Design the wing of a toy airliner that drives on wheels. It covers the rear of the fuselage, ties its two sides together and carries the on-off switch. Ahead of it the cabin stays open, so that a hand can reach the connectors inside.

Datum: x forward from the axle, y from the centre line. The sides are 3 mm thick with inner faces at y = ±18. Each sends up two tabs, 11.5 mm long and 3 mm high, centred at x = 54.75 and 72.25. The switch sits at x = 63.5, y = 0. It needs an opening of 13.5 x 8.5 mm, and its clips grip a panel 3 mm thick.

Children lean on the wing above the body with 50 N, anywhere along its chord. The storage tray allows a span of 280 mm. No push on the middle may lift the nose, so stay ahead of the axle. It is handled constantly, indoors. Yearly need: 300.

Tabs and switch clips both ask for a 3 mm panel, so a flat MDF plate, cut by laser, suits them as it is.

The span is 252 mm, inside the tray. The chord is 61 mm at the body and tapers to 22 mm at the tips, whose corners are rounded because hands meet them. The rear edge lies 29.5 mm ahead of the axle, so a push on the middle always presses the nose down.

The switch opening is the weak spot. Ahead of it a strip 20 mm wide remains. If that strip alone took the hand, 50 × 36/4 = 450 N·mm over 20 × 3²/6 = 30 mm³ gives 15 MPa, against some 20 MPa or more for thin MDF.

Four slots of 11.7 x 3.2 mm take the tabs, which end flush with the top. The opening gets 0.2 mm of play across its width only, because the switch clips at its two ends.

CAD program (build123d, mm):

```python
"""Wing."""

from build123d import *

sheet = 3
slot_play = 0.2  # takes up the scatter of board and laser, and leaves room for white glue
tab = 11.5
tab_pitch = 17.5
side_y = 18  # inner faces of the sides
half_span = 126
wing_lead = [(90.5, 21), (66, half_span)]
wing_trail = [(44, half_span), (37, 55), (29.5, 16)]
wing_radii = (20, 10, 6, 200, 60)  # at those five corners
switch_x = 63.5
switch_opening = (13.5, 8.5)


def corner(sketch, point):
    return sketch.vertices().sort_by_distance((*point, 0))[0]


def both_sides(half):
    """The corners of an outline that is symmetric about X."""
    return half + [(x, -y) for x, y in reversed(half) if y]


with BuildPart() as wing:
    with BuildSketch() as plan:
        Polygon(*both_sides(wing_lead + wing_trail), align=None)
        for (x, y), r in zip(wing_lead + wing_trail, wing_radii):
            fillet([corner(plan, (x, y)), corner(plan, (x, -y))], r)
        with Locations((switch_x, 0)):
            Rectangle(switch_opening[0], switch_opening[1] + slot_play, mode=Mode.SUBTRACT)
            with GridLocations(tab_pitch, 2 * side_y + sheet, 2, 2):
                Rectangle(tab + slot_play, sheet + slot_play, mode=Mode.SUBTRACT)
    extrude(amount=sheet)

result = wing.part
```
